This part, 250 a year, holds the left hip drive of a splash-exposed waist exoskeleton on two frame tubes and leads a 4 mm cable into the upper one. From the hip axis, with x rearward, y up the drive's tail and z away from the wearer (mm), the drive bears at z = 4, with M4 threads at (±16, 51) and (±7.5, 83), 3 mm dowels at (±16, 58), an outline of R45 about the axis and R16 about (0, 78), and a 14 × 8 contact block at (0, 65) reaching z = 10; a 20 mm tube rises from (0, 104, 9), leaning 15° toward the wearer, and an 18 mm tube runs rearward from (24, 81, 10.5). A disc of R44 turns between z = −1.5 and 3.5, nothing may pass z = −2 below y = 90, and the load is 15 N m about the axis with 75 N forward, or 100 N sideways 204 mm below it.

The wearer's hip and the turning disc leave little depth below the tubes, so the part starts as a blade 5.5 mm thick, from z = −1.5 to 4. It begins at y = 45, 1 mm clear of the disc.

The tubes need more depth. A head therefore reaches round the rear and top of the drive's tail with 0.8 mm of room and straight walls, so that the drive goes straight on, and stays open at the front.

Each tube has a socket 0.3 mm over its diameter for adhesive, 31 and 23 mm deep, which leaves 1 mm free at the floor. A 4 mm cross pin alone sets the depth. The upper collar is 24 mm across, with a wall of 1.85 mm.

The cable lies in a 5 mm groove from the contact block's pocket, then passes a 6 mm hole into the upper socket.

I mill it from 6061-T6 bar. At 250 a year that avoids a casting tool, and with no weld the metal keeps its temper. Paint covers all but sockets, pin holes, the screws' countersinks, the contact block's pocket and the face at z = 4 under the drive. The pocket has only 0.05 mm of room a side, which a coat of paint would fill, and paint under the drive or under its screws' heads would creep and slacken the screws.

The model, in build123d:

```python
"""Frame end left."""

import math
from build123d import *

LEFT = 1
POD_R, TAIL_R, TAIL = 45, 16, 78
HOUSING_Z = 4
FRAME_SCREWS = [(side * x, y) for side in (-1, 1) for x, y in ((16, 51), (7.5, 83))]  # the upper two stand by the frame end's head, so that the housing bridges its blade
FRAME_DOWELS = [(-16, 58), (16, 58)]
HARNESS_AT = (0, 65)
PAD_BLOCK = (14, 8, 3)
LEVER_BACK = -1.5
TUBE_D = 20
LEG_FOOT = (0, 104, 9)
LEG_SLANT = 15
BRACE_D = 18
BRACE_AT = (81, 10.5)
SOCKET_D, SOCKET_FROM, SOCKET_TO = 24, -6, 30  # the round collar, along the tube from its end
BRACE_SOCKET, BOND, END_PLAY, CROSS_PIN_D = (24, 46), 0.15, 1, 4  # each tube is bonded in, clear of its socket's floor; only the cross pin sets its depth
LEG_PIN_AT, BRACE_PIN_AT = SOCKET_TO / 2, sum(BRACE_SOCKET) / 2
HEAD_W, HEAD_TO, HEAD_GUSSET, HEAD_EDGE, HEAD_PLAY = 25, 112, 16, 8, 0.8  # the head reaches round the pod's tail
BLADE_W, BLADE_SPAN, BLADE_CORNER, BLADE_EDGE = 45, (45, 66), 4, 1.5
GROOVE_W, GROOVE_Z, WAY_D, WAY_Z, WAY_TO = 5, -0.3, 6, 2.5, 91  # the harness is potted in a groove of the blade, and goes on through a hole into the tube
LEAD_IN = 0.4
PRESS, SLIP = 0.02, 0.05  # reamed holes for dowels: under size, and over size
CLEARANCE = {2: 2.4, 2.2: 2.6, 2.5: 2.9, 3: 3.4, 4: 4.5}
BASE = (Align.CENTER, Align.CENTER, Align.MIN)


def teardrop(radius, tip, length):
    """Two circles and their common tangents."""
    sin = (radius - tip) / length
    cos = math.sqrt(1 - sin * sin)
    with BuildSketch() as outline:
        with BuildLine():
            ThreePointArc((-radius * cos, radius * sin), (0, -radius), (radius * cos, radius * sin))
            Line((radius * cos, radius * sin), (tip * cos, length + tip * sin))
            ThreePointArc((tip * cos, length + tip * sin), (0, length + tip), (-tip * cos, length + tip * sin))
            Line((-tip * cos, length + tip * sin), (-radius * cos, radius * sin))
        make_face()
    return outline.sketch


LEG = Pos(LEG_FOOT) * Rot(-LEG_SLANT, 0, 0)  # in the pod: Y runs up the tube from its end
HEAD_TOP, HEAD_LOW, HEAD_HIGH = LEVER_BACK + SOCKET_D, BRACE_AT[0] - SOCKET_D / 2, BRACE_AT[0] + SOCKET_D / 2


def rounded_polygon(side, corners):
    """From (x, y, radius) corners of the left one."""
    with BuildSketch() as outline:
        Polygon(*[(side * x, y) for x, y, _ in corners][::side], align=None)
        for x, y, radius in corners:
            if radius:
                fillet(outline.vertices().sort_by_distance((side * x, y))[0], radius)
    return outline.sketch


def head_corners(mouth):
    return [(mouth, HEAD_LOW, 0), (mouth, HEAD_HIGH, 0), (HEAD_W / 2, HEAD_HIGH, HEAD_GUSSET), (HEAD_W / 2, HEAD_TO, 0), (-HEAD_W / 2, HEAD_TO, 0)]


def head_outline(side, mouth=BRACE_SOCKET[1]):
    return rounded_polygon(side, [*head_corners(mouth), (-HEAD_W / 2, HEAD_LOW, 0)])


def blade_outline(side):
    half, (low, high) = BLADE_W / 2, BLADE_SPAN
    return rounded_polygon(side, [(-half, low, BLADE_CORNER), (half, low, BLADE_CORNER), (half, HEAD_LOW, 2 * BLADE_CORNER), *head_corners(BRACE_SOCKET[1]), (-HEAD_W / 2, HEAD_HIGH - 4, HEAD_GUSSET), (-half, high, HEAD_GUSSET)])


def pod_room(side):
    """What the head leaves free, so that the pod goes straight on."""
    with BuildSketch(Plane.XY.offset(HOUSING_Z)) as room:
        add(teardrop(POD_R + HEAD_PLAY, TAIL_R + HEAD_PLAY, TAIL))
        with Locations((-side * POD_R / 2, 0)):
            Rectangle(POD_R, TAIL + TAIL_R + HEAD_PLAY, align=(Align.CENTER, Align.MIN))
    return room.sketch


def harness_bed():
    """The pocket for the contact pads, and the groove to the tip of the pod."""
    wide, long, corner = PAD_BLOCK
    with BuildSketch(Plane.XY.offset(GROOVE_Z)) as bed:
        with Locations(HARNESS_AT):
            RectangleRounded(wide + 2 * SLIP, long + 2 * SLIP, corner + SLIP)
        SlotCenterPoint((0, (HARNESS_AT[1] + TAIL + TAIL_R - GROOVE_W / 2) / 2), HARNESS_AT, GROOVE_W)
    return bed.sketch


def socket_mouths(side):
    """Each socket's mouth with Z pointing out of it, its tube, and its depth."""
    return [(Plane(LEG * Pos(0, SOCKET_TO, 0) * Rot(-90, 0, 0)), TUBE_D, SOCKET_TO + END_PLAY),
            (Plane((side * BRACE_SOCKET[1], *BRACE_AT), z_dir=(side, 0, 0)), BRACE_D, BRACE_SOCKET[1] - BRACE_SOCKET[0] + END_PLAY)]


def cross_pins(side):
    return [LEG * Pos(0, LEG_PIN_AT, 0), Pos(side * BRACE_PIN_AT, *BRACE_AT)]


top, collar = (Align.CENTER, Align.CENTER, Align.MAX), socket_mouths(LEFT)[0][0]
with BuildPart() as end:
    extrude(Pos(0, 0, HOUSING_Z) * head_outline(LEFT), amount=HEAD_TOP - HOUSING_Z)
    crown = end.faces().sort_by(Axis.Z)[-1].edges()
    fillet([e for e in crown if e.center().Y < HEAD_TO - 0.1 and e.center().X < BRACE_SOCKET[1] - 0.1], HEAD_EDGE)
    extrude(pod_room(LEFT), amount=SOCKET_D, mode=Mode.SUBTRACT)
    extrude(Pos(0, 0, LEVER_BACK) * blade_outline(LEFT), amount=HOUSING_Z - LEVER_BACK)
    fillet(end.faces().sort_by(Axis.Z)[0].edges(), BLADE_EDGE)
    split(bisect_by=collar.offset(SOCKET_FROM - SOCKET_TO), keep=Keep.BOTTOM)
    with Locations(collar):  # the round collar that shows above the pod
        Cylinder(SOCKET_D / 2, SOCKET_TO - SOCKET_FROM, align=top)
    for mouth, d, depth in socket_mouths(LEFT):
        with Locations(mouth):
            Cylinder(d / 2 + BOND, depth, align=top, mode=Mode.SUBTRACT)
            Cone(d / 2 + BOND, d / 2 + BOND + LEAD_IN, LEAD_IN, align=top, mode=Mode.SUBTRACT)
    extrude(harness_bed(), amount=HOUSING_Z - GROOVE_Z, mode=Mode.SUBTRACT)
    with Locations(Plane((0, WAY_TO, WAY_Z), z_dir=(0, 1, 0))):
        Cylinder(WAY_D / 2, HEAD_TO - WAY_TO, align=BASE, mode=Mode.SUBTRACT)
    with Locations(*[Location((x, y, LEVER_BACK), (180, 0, 0)) for x, y in FRAME_SCREWS]):
        CounterSinkHole(CLEARANCE[4] / 2, 1.12 * 4, HOUSING_Z - LEVER_BACK, 90)
    with Locations(*FRAME_DOWELS):
        Hole((3 + SLIP) / 2)
    with Locations(*cross_pins(LEFT)):
        Cylinder((CROSS_PIN_D - PRESS) / 2, SOCKET_D + 1, mode=Mode.SUBTRACT)

result = end.part
```
